Users read a pipette's set volume from three number drums inside its handle. The part wanted here closes the opening over them and gives the mark against which the lowest drum is read. Distances are in front of the drums' axis; heights are from the opening's centre.
- Opening in the handle: upright slot with round ends, 22 × 8.4 mm. Its straight wall ends 11.85 in front; the handle's inner face is about 11 in front.
- Counter frame: flat face 9.6 in front, above and below the drums. It is fitted after this part.
- Drums: Ø17. The lowest has ticks 0.3 wide, whose upper ends lie 5.5 below centre.
- Inserted from inside the handle; must not come out either way.
- Readable in the hand; wiped with 70% ethanol, steamed at 121 °C for 20 minutes.
- Yearly need: 20,000.

Polycarbonate is clear and softens only at about 145 °C, above the 121 °C steam. The part is injection moulded between polished plates, so both faces come out clear.

The pane is 22.1 × 8.5 mm at its inner face, 0.1 mm over the opening, and tapers slightly toward the front, so it tightens as it is pressed home. A 0.2 mm chamfer leads it in.

The press fit alone need not hold it. A 3 mm wide tab at each end makes it 26 mm long, so it cannot pass out through the 22 mm slot. The counter frame then stands 0.05 mm behind the tabs and stops it from being pushed in.

The index line is a groove 0.3 mm wide, like the ticks, and 2.4 mm long. It lies on the inner face, only 1.2 mm from the drum. On the outer face it would be 3.4 mm away, and a slanting view would shift the reading more.

CAD program (CadQuery, mm):

```python
"""Window, drawn lying on its inner face.

x points up from the opening's centre, and z to the front from the inner face, which stands 9.65 in front of the drums' axis.
Heights named _Z count from the handle's foot.
"""

import cadquery as cq

DRAFT = 0.6
WINDOW_Z = 50.4
WINDOW_L = 22
WINDOW_W = 8.4
WINDOW_T = 2.2
TAB_L, TAB_W, TAB_T, WINDOW_PRESS = 26, 3, 1, 0.1
FRAME_Z = 37.5
PLATE_T = 2.3
GEAR_H = 1.2
DRUM_H = 3.8
RING_GAP = 0.1
RING_Z = FRAME_Z + PLATE_T + RING_GAP
TICK_W = 0.3
DIGIT_TICK_L = 1.2

window = (
    cq.Workplane("XY")
    .slot2D(WINDOW_L + WINDOW_PRESS, WINDOW_W + WINDOW_PRESS)
    .extrude(WINDOW_T, taper=DRAFT)
    .faces(">Z")
    .edges()
    .chamfer(0.2)
)
tabs = cq.Workplane("XY").box(TAB_L, TAB_W, TAB_T, centered=(True, True, False))

# index line, on the inner face over the ticks
index_line = (
    cq.Workplane("XY")
    .box(2 * DIGIT_TICK_L, TICK_W, TICK_W)
    .translate((RING_Z + GEAR_H + DRUM_H - WINDOW_Z, 0, 0))
)

result = window.union(tabs).cut(index_line)
```
